Around the temperature knob of a cabinet controller goes a scale, which also keeps that knob from coming out. All sizes in mm from the knob's axis, z forward from the cover's face, y up.
- Scale: 0 to 60 °C over 240°, clockwise, with 30 °C at the top; readable to 3 K.
- Knob: Ø15.2, face at z 1.9, to be shielded from a brushing hand. Its flange, Ø16.3, has its top at z −0.2.
- Cover: well with two grooves at ±y, 5.2 wide, radius 10.1 narrowing to 10.04 at the foot, z −7, where a catch can hold. A keyway on the −y side is 6.6 wide, 1 deep, and ends at y −11.2.
- A second dial stands 25.4 away.
- Fitted last, from the front, without tools or loose fasteners.
- Flame-rated, up to 55 °C.
- 30,000 needed yearly.

Reading to 3 K sets the tick circle. At 9.7 mm radius, 3 K is 12° or 2.0 mm. Seven ticks mark the tens and six dots the fives, all sunk 0.2 mm. They stand in the mould's cavity, so they need no printing. The figures are still to be added.

The ring is a cone, 22.4 mm across at the face and 17.2 mm at the top, which leaves 3 mm to an equal ring on the next dial. It is 2 mm high, so the knob's face lies 0.1 mm below it. The 15.5 mm bore passes the knob but holds its flange.

Two legs, 5 mm wide and 1.1 mm thick, snap under the well's foot with 0.5 mm barbs. They bend 0.46 mm going in and have 0.75 mm free before the flange. Strain is greatest in the leg at −y, where the key stiffens the top 0.8 mm and leaves 6.35 mm to bend. The legs are curved like the ring, so their outer face lies 0.66 mm from the neutral axis. That gives 3 × 0.66 × 0.46 / 6.35² = 2.3 %. Moulded PC-ABS takes about 2.5 % once, so the ring can be snapped in, but not out and in again time after time. A key on one side only stops the scale going in upside down.

The model, in build123d:

```python
"""Temperature ring."""

from build123d import *

DRAFT = 0.5
PANEL = 35.9
FIT, PLAY, CATCH_PLAY = 0.1, 0.2, 0.15  # a side, on what sits and on what runs; behind a snap's catch
SCALE_SWEEP = 240
RING_D, RING_TOP_D, RING_BORE, RING_HIGH, RING_RIM = 22.4, 17.2, 15.5, 2, 0.7
TICK_R, TICK_LONG, TICK_W, TICK_DEEP, DOT_D = 9.7, 1.6, 0.6, 0.2, 1.1
WELL_FOOT = PANEL - 7
LEG_W, LEG_T, LEG_R, LEG_LONG, BARB = 5, 1.1, 10, PANEL - WELL_FOOT + CATCH_PLAY, 0.5  # 0.75 free to the flange
KEY_W, KEY_R, KEY_DEEP = 6.6, 11.2, 1
steps = 6

bore, rim, crown, inside = RING_BORE / 2, RING_D / 2, RING_TOP_D / 2, LEG_R - LEG_T
first, step = 90 - SCALE_SWEEP / 2, SCALE_SWEEP / steps
with BuildPart() as ring:
    with BuildSketch(Plane.XZ):  # two barbed legs
        Polygon((inside, 0), (inside + 0.07, -LEG_LONG - 2), (LEG_R - PLAY, -LEG_LONG - 2), (LEG_R + BARB, -LEG_LONG - 0.5),
                (LEG_R + BARB, -LEG_LONG), (LEG_R, -LEG_LONG), (LEG_R, 0), align=None)
    revolve()
    with BuildSketch():
        Rectangle(LEG_W, RING_D)
    extrude(amount=-LEG_LONG - 2, taper=DRAFT, mode=Mode.INTERSECT)
    with BuildSketch():  # key
        Rectangle(KEY_W - 2 * FIT, KEY_R - 0.6, align=(Align.CENTER, Align.MAX))
        Circle(inside, mode=Mode.SUBTRACT)
    extrude(amount=PLAY - KEY_DEEP)
    with BuildSketch(Plane.XZ) as section:
        Polygon((bore, 0), (rim, 0), (rim, RING_RIM), (crown, RING_HIGH), (bore, RING_HIGH), align=None)
        fillet(section.vertices().filter_by(lambda v: v.Y > 0), 0.3)
    revolve()
    with BuildPart(mode=Mode.SUBTRACT):
        with BuildSketch():
            with PolarLocations(TICK_R, steps + 1, first, SCALE_SWEEP + step):
                Rectangle(TICK_LONG, TICK_W)
            with PolarLocations(TICK_R, steps, first + step / 2, SCALE_SWEEP):
                Circle(DOT_D / 2)
        extrude(amount=RING_HIGH)
        with BuildSketch(Plane.XZ):
            Polygon((crown, 0), (rim, 0), (rim, RING_RIM - TICK_DEEP), (crown, RING_HIGH - TICK_DEEP), align=None)
        revolve(mode=Mode.SUBTRACT)

result = ring.part
```
